Cover the top of a drone's motor pod, directly in the propeller's wash. Datum: where rotor axis and arm axis meet; X outward, Z up.

Fits to:
- a lower shell, rim at z = 13, half outline (88, 42), (46, 83), (-48, 83), (-104, 54), (-156, 50), its corners rounded to 36, 36, 44, 60 and 20 mm in that order, with 2.9 mm tapping screws at (61, ±58) and (-86, ±56);
- the rotor, 130 mm across, from z = 37 up: at least 1.5 mm clear;
- a sealed speed controller up to z = 42, from x = -140 to -72 and 76 mm wide. Its cooling fins rise to 49, between x = -136 and -79 and 52 mm wide, and need moving air;
- three motor leads, 4.8 mm thick, that run from the controller to the motor at y = -5, 0 and 5, z = 28.6 to 33.4;
- a lamp facing inward at x = -155, 48 mm wide, z = 27 to 42, with the 45 mm arm tube under it.

Wash presses with about 12 N. Hosed daily, sun, 0 to 55 °C. 4,000 a year.

A thin shell with many openings, 4,000 times a year, is an injection moulding. PA6-GF30 keeps its shape beside a warm controller, and 2 mm of wall is ample for 12 N.

Round the motor the shoulder stops at z = 35, 2 mm below the rotor, with a 133 mm mouth. Only the controller and its lamp need more height, so a hood rises to 46 there alone. Where it passes the rotor it is hollowed to about 136 mm across, which leaves 3 mm.

The foot of that hollowed wall lies at z = 33, and the motor leads under it reach 33.4, so a plain edge would press 0.4 mm into their insulation. Wall and mouth therefore have a notch there, 20 mm wide and open from below up to z = 36.5, which leaves 3.1 mm over the leads. If it ended at z = 35, level with the shoulder, a sharp sliver of the fillet at the wall's foot would stay above them.

A window in the hood, 61 × 54 mm, lets the fins stand 3 mm out into the wash. Since the controller's case is sealed, water through the window does no harm. One notch in the inner end, open at the rim, clears both lamp and arm tube, so the cowl lifts straight off once the propeller has been removed.

The screws sit in wells that reach down to the rim, where they clamp 2 mm of plastic directly on the shell. The shoulder leans 31° from upright, and the large openings have draft.

CAD program (build123d, mm):

```python
"""Pod cowl."""

import functools
import math
from collections import defaultdict
from build123d import *

ADD = Mode.ADD
CUT = Mode.SUBTRACT
UP = (0, 0, 1)
BOTH = (1, -1)
CLEAR = {3: 3.4, 4: 4.5, 5: 5.5, 6: 6.6, 12: 12.5}  # clearance holes by thread
DRAFT = 1.5
SMALL_COVE = 1
RIB_COVE = 0.7


def slope(angle):
    return math.tan(math.radians(angle))


def mirrored(half):
    """A whole outline from its half on the +Y side."""
    return [*half, *[(p[0], -p[1], *p[2:]) for p in reversed(half) if p[1]]]


def rounded_path(points, radii, closed=False):
    """Straights through the points, with a tangent arc at each corner that has a radius."""
    points, stops = [Vector(*p) for p in points], []
    for k, (p, r) in enumerate(zip(points, radii)):
        if not r or not closed and k in (0, len(points) - 1):
            stops.append([p])
            continue
        a, b = (points[k - 1] - p).normalized(), (points[(k + 1) % len(points)] - p).normalized()
        half = math.radians(a.get_angle(b)) / 2
        stops.append([p + a * (r / math.tan(half)), p + (a + b).normalized() * (r / math.sin(half) - r), p + b * (r / math.tan(half))])
    edges = []
    for here, there in zip(stops, stops[1:] + stops[:closed]):
        if len(here) == 3:
            edges.append(Edge.make_three_point_arc(*here))
        if (there[0] - here[-1]).length > 1e-6:
            edges.append(Edge.make_line(here[-1], there[0]))
    return Wire(edges)


def outline(corners, radius=0, on=Plane.XY):
    """A face from corners (x, y) or (x, y, radius of its own)."""
    if sum(p[0] * q[1] - q[0] * p[1] for p, q in zip(corners, [*corners[1:], corners[0]])) < 0:
        corners = corners[::-1]
    return on * Face(rounded_path([c[:2] for c in corners], [c[2] if len(c) > 2 else radius for c in corners], closed=True))


def oblong(x0, x1, y0, y1):
    return [(x0, y0), (x1, y0), (x1, y1), (x0, y1)]


def inset(corners, by):
    """The corners of an outline whose sides are moved inward."""
    sense = math.copysign(1, sum(p[0] * q[1] - q[0] * p[1] for p, q in zip(corners, [*corners[1:], corners[0]])))
    points, moved = [Vector(*c[:2]) for c in corners], []
    for k, p in enumerate(points):
        a, b = (Vector(UP).cross(v.normalized()) * sense for v in (p - points[k - 1], points[(k + 1) % len(points)] - p))
        moved.append(tuple(p + (a + b) * (by / (1 + a.dot(b))))[:2])
    return moved


def pad(corners, z0, z1, radius=0, draft=0, mode=ADD, on=Plane.XY):
    """Extrudes an outline from z0 to z1; with draft it narrows toward z1."""
    if not draft:
        return extrude(outline(corners, radius, on.offset(z0)), z1 - z0, dir=on.z_dir, mode=mode)
    by = abs(z1 - z0) * slope(draft)
    far = inset(corners, by)
    turns = [(Vector(*far[k]) - Vector(*far[k - 1])).cross(Vector(*far[(k + 1) % len(far)]) - Vector(*far[k])).Z for k in range(len(far))]
    sense = sum(p[0] * q[1] - q[0] * p[1] for p, q in zip(far, [*far[1:], far[0]]))
    radii = [c[2] if len(c) > 2 else radius for c in corners]
    far = [(*p, r and max(r - by * math.copysign(1, t * sense), 0.3)) for p, r, t in zip(far, radii, turns)]
    return loft([outline(corners, radius, on.offset(z0)), outline(far, 0, on.offset(z1))], ruled=True, mode=mode)


def posts(spots, d, z0, z1, draft=0, mode=ADD, at=Location()):
    """Round bosses or cored holes, d across at z0; with draft they narrow toward z1."""
    one = Solid.revolve(outline([(0, z0), (d / 2, z0), (d / 2 - abs(z1 - z0) * slope(draft), z1), (0, z1)], on=Plane.XZ), 360, Axis.Z)
    return add([at * Pos(x, y) * one for x, y in spots], mode=mode)


def creases(part):
    """The edges at which two faces meet at an angle."""
    normals = defaultdict(list)
    for face in part.faces():
        for edge in face.edges():
            normals[edge].append(face.normal_at(edge @ 0.5))
    return [edge for edge, pair in normals.items() if pair[0].get_angle(pair[-1]) > 10]


def inside_corners(part):
    return [edge for edge in creases(part) if edge.is_interior]


def off_level(edges, z):
    """The edges that don't lie in the level z, such as a shell's rim."""
    return [edge for edge in edges if any(abs((edge @ t).Z - z) > 0.01 for t in (0, 0.5, 1))]


CENTRE = [(0, 0)]
POD_PLAN = mirrored([(88, 42, 36), (46, 83, 36), (-48, 83, 44), (-104, 54, 60), (-156, 50, 20)])
POD_SEAM = 13
POD_TOP = 35
POD_WALL = 2
COWL_LEAN = 31
COWL_MOUTH = 134
COWL_STEP = (-100, 21)
HOOD, HOOD_TOP, HOOD_WINDOW = (-154, -56, -44, 44), 46, (-138, -77, -27, 27)
POD_SCREWS = [(x, s * y) for x, y in ((61, 58), (-86, 56)) for s in BOTH]
ESC_TOP = 42
LAMP_W = 48
LEAD_NOTCH, LEAD_NOTCH_TOP = (-73, -62, -10, 10), 36.5  # its top clears the fillet at the foot of the hood's wall


def pod_plan(wall):
    """The pod's outline at the seam, less a wall; its waist is hollow, so that radius grows."""
    return [(*p, c[2] + (wall if c[2] == max(k[2] for k in POD_PLAN) else -wall)) for p, c in zip(inset(POD_PLAN, wall), POD_PLAN)]


def cowl_shoulder(wall):
    with BuildPart() as shoulder:
        pad(pod_plan(wall * 1.15), POD_SEAM, POD_TOP - wall, draft=COWL_LEAN)
        ledge, riser = COWL_STEP[1] - wall, COWL_STEP[0] + wall
        pad([(-200, ledge), (riser, ledge, SMALL_COVE + wall), (riser + (HOOD_TOP - ledge) * slope(10), HOOD_TOP), (-200, HOOD_TOP)], -100, 100, mode=CUT, on=Plane.XZ)
        fillet(off_level(creases(shoulder.part), POD_SEAM), SMALL_COVE + POD_WALL - wall)
    return shoulder.part


@functools.cache
def cowl_body(wall):
    with BuildPart() as body:
        pad(inset(oblong(*HOOD), wall), POD_SEAM, HOOD_TOP - wall, 14 - wall, 3)
        posts(CENTRE, COWL_MOUTH + 1 + 2 * wall, POD_SEAM, HOOD_TOP, -DRAFT, CUT)
        fillet(off_level(creases(body.part), POD_SEAM), SMALL_COVE + POD_WALL - wall)
        add(cowl_shoulder(wall))
        if not wall:
            fillet(body.edges(Select.NEW), SMALL_COVE)
        posts(POD_SCREWS, 7 + 1.8 * wall, POD_SEAM + (0 if wall else POD_WALL), HOOD_TOP, -2, CUT)  # screw wells
        fillet(off_level(body.edges(Select.NEW), POD_SEAM) if wall else inside_corners(body.part), RIB_COVE)
    return body.part


with BuildPart() as cowl:
    add(cowl_body(0))
    add(cowl_body(POD_WALL), mode=CUT)
    posts(CENTRE, COWL_MOUTH - 2, POD_SEAM, HOOD_TOP, -DRAFT, CUT)
    pad([(s * (LAMP_W / 2 + w), z) for s, w, z in ((1, 1.5, POD_SEAM - 1), (1, 0.5, ESC_TOP + 0.5), (-1, 0.5, ESC_TOP + 0.5), (-1, 1.5, POD_SEAM - 1))], -160, -145, mode=CUT, on=Plane.YZ)
    pad(oblong(*HOOD_WINDOW), HOOD_TOP + 1, HOOD_TOP - POD_WALL - 1, 1.5, 3, CUT)  # the controller's fins stand through it, in the propeller's wash
    posts(POD_SCREWS, CLEAR[3], POD_SEAM, POD_SEAM + POD_WALL, mode=CUT)
    pad(oblong(*LEAD_NOTCH), POD_TOP - POD_WALL - 1, LEAD_NOTCH_TOP, 0, 3, CUT)  # the motor leads pass under the hood's wall here

result = cowl.part
```
